Welders teach a robot by pushing a knob mounted beside its torch. This part holds the knob on the side of the torch clamp.

The clamp's side face has two M4 threads, 40 mm apart along the torch. Take the one nearer the cable as datum. The face extends 9 mm from it towards the cable, 49 mm towards the nozzle and 7 mm towards the robot. On the side away from the robot, the clamp's removable half begins 21.5 mm from the datum and must come off without disturbing the knob.

The knob's centre belongs 41 mm from the datum towards the cable and 15 mm away from the robot. Its base is 78 mm in diameter, with two M4 threads 44 mm apart, in line with the torch. It weighs 440 g.

A hand pushes or pulls it along its axis, square to the plate, with 200 N. Spatter flies. 200 a year.

Pulling on the knob bends the plate at the nearer clamp screw: 200 N × 41 mm = 8.2 N m. There the 15 mm strip has already widened to 19.3 mm, less a 4.5 mm hole. In 6.35 mm 6061-T6 the stress is 8,200 / (14.8 × 6.35² / 6) = 82 MPa, less than half the yield strength. A 4.76 mm plate would reach 147 MPa, over half of it and too close for a part that people lean on.

The strip stays on the fixed half of the clamp, to let the other half lift off. Towards the cable it widens into a rounded head, 72 mm across, which keeps most of its edge under the knob's rim, out of a hand's way. Radii of 8 mm lead from the strip into the head, where the bending is highest.

A head that ran straight on from the strip would lap up to 6 mm over the side of the removable half, with no gap, and pinch it if it stood at all proud. So the part of the head that lies more than 20 mm from the datum, away from the robot, is stepped back to start 10 mm from the datum towards the cable, 1 mm past the clamp's end. The step leaves the 19.3 mm at the nearer clamp screw whole.

All four holes are 4.5 mm. The outline is laser cut, the holes are drilled, and the plate is tumbled and anodised.

CAD program (build123d, mm):

```python
"""Knob plate. The datum, the clamp's thread nearer the cable, is at x = -119, y = -21.
x runs towards the cable and y away from the robot; the face at z = 0 lies on the clamp."""

import math
from typing import NamedTuple
from build123d import *

X, Y, Z = Vector(1, 0, 0), Vector(0, 1, 0), Vector(0, 0, 1)
CUT = Mode.SUBTRACT
LEAD_IN = 0.5
PITCH = {3: 0.5, 4: 0.7, 5: 0.8, 6: 1, 8: 1.25, 10: 1.5, 12: 1.5, 16: 2}  # M12 is the fine thread
TAP_DRILL = {3: 2.5, 4: 3.3, 5: 4.2, 6: 5, 8: 6.8, 10: 8.5, 12: 10.5, 16: 14}
CLEARANCE = {3: 3.4, 4: 4.5, 5: 5.5, 6: 6.6, 8: 9, 10: 11, 12: 13.5, 16: 18}
DRILL_POINT = 140
HEAVY = 6.35
CLAMP_Y = -139
CLAMP_LENGTH = 58
CLAMP_DEPTH = 28
KNOB_AT = (-78, -6)
KNOB_D = 78
KNOB_SCREWS = 22


def square_to(axis, at=0.0):
    """The sketch plane across an axis: (y, z) across X, (x, z) across Y, (x, y) across Z."""
    return Plane(axis * at, x_dir=Y if axis.X else X, z_dir=X if axis.X else -Y if axis.Y else Z)


def profile(plane, corners):
    """A polygon; a third number rounds that corner."""
    with BuildSketch(plane) as sketch:
        Polygon(*[corner[:2] for corner in corners], align=None)
        for corner in corners:
            if len(corner) > 2 and corner[2]:
                fillet(sketch.vertices().sort_by_distance(corner[:2])[0], corner[2])
    return sketch.sketch


def pad(axis, outline, start, end, mode=Mode.ADD):
    """Extrudes corners, or a sketch on the XY plane, along an axis."""
    plane = square_to(axis, start)
    extrude(profile(plane, outline) if isinstance(outline, list) else plane * outline, abs(end - start), dir=axis * math.copysign(1, end - start), mode=mode)


def turn(axis, corners, at=(0, 0, 0), mode=Mode.ADD):
    """Revolves (radius, height) corners about an axis through a point."""
    radial = Plane((0, 0, 0), z_dir=axis).x_dir
    revolve(profile(Plane(at, radial, radial.cross(axis)), corners), Axis(at, axis), mode=mode)


def spots(axis, at, pairs):
    """Points on the plane across an axis."""
    return [square_to(axis, at).from_local_coords(pair) for pair in pairs]


def facing(point, way, across=None):
    """The place of a part whose own z points that way."""
    return Plane(point, x_dir=across, z_dir=way).location


class Holes(NamedTuple):
    """Like holes: their mouths, the way into the metal, and their size. kind: drill, flat, tap, ream, seat (bored, with a lead-in) or pocket."""
    kind: str
    mouths: list
    way: Vector
    d: float
    depth: float

    @property
    def drilled(self):
        """Diameter and depth that the drill leaves."""
        if self.kind == "tap":
            return TAP_DRILL[self.d], self.depth + 2 * PITCH[self.d]
        return (round(self.d - 0.2, 1), self.depth + 1) if self.kind == "ream" else (self.d, self.depth)

    @property
    def section(self):
        radius, (core, reach) = self.d / 2, self.drilled
        if self.kind == "seat":
            return [(0, 0), (radius + LEAD_IN, 0), (radius, LEAD_IN), (radius, self.depth), (0, self.depth)]
        if self.kind in ("flat", "pocket"):
            return [(0, -0.5), (radius, -0.5), (radius, self.depth), (0, self.depth)]
        step = [(radius, self.depth), (core / 2, self.depth)] if core < self.d else []
        return [(0, -0.5), (radius, -0.5), *step, (core / 2, reach), (0, reach + core / 2 / math.tan(math.radians(DRILL_POINT / 2)))]


def through(mouths, way, size, wall):
    return Holes("drill", mouths, way, CLEARANCE[size], wall + 0.5)


def machine(*families):
    """Cuts families of holes into the part being built."""
    for holes in families:
        with BuildPart() as cutter:
            turn(Z, holes.section)
        add([facing(mouth, holes.way) * cutter.part for mouth in holes.mouths], mode=CUT)


KNOB_PLATE_SPOTS = [(-21, CLAMP_LENGTH / 2 + z) for z in (-20, 20)]
KNOB_SPOTS = [(KNOB_AT[0] + side * KNOB_SCREWS, KNOB_AT[1]) for side in (-1, 1)]
KNOB_FOOT_SPOTS = [(CLAMP_Y + CLAMP_LENGTH / 2 - z, y) for y, z in KNOB_PLATE_SPOTS]
KNOB_PLATE_HOLES = [through(spots(Z, HEAVY, KNOB_SPOTS + KNOB_FOOT_SPOTS), -Z, 4, HEAVY)]

(y, z), half, low = KNOB_AT, KNOB_D / 2 - 3, CLAMP_Y - CLAMP_LENGTH / 2
past = CLAMP_Y + CLAMP_LENGTH / 2 + 1  # the head steps back to here, clear of the clamp's removable half
with BuildPart() as part:
    pad(Z, [(low, -CLAMP_DEPTH, 3), (y - half, -CLAMP_DEPTH, 8), (y - half + 14, z - half, 14), (y + half, z - half, 30), (y + half, z + half, 30), (past, z + half, 22), (past, -1, 2), (y - half - 2.7, -1, 3), (y - half - 6, -13, 8), (low, -13, 3)], 0, HEAVY)
    machine(*KNOB_PLATE_HOLES)

result = part.part
```
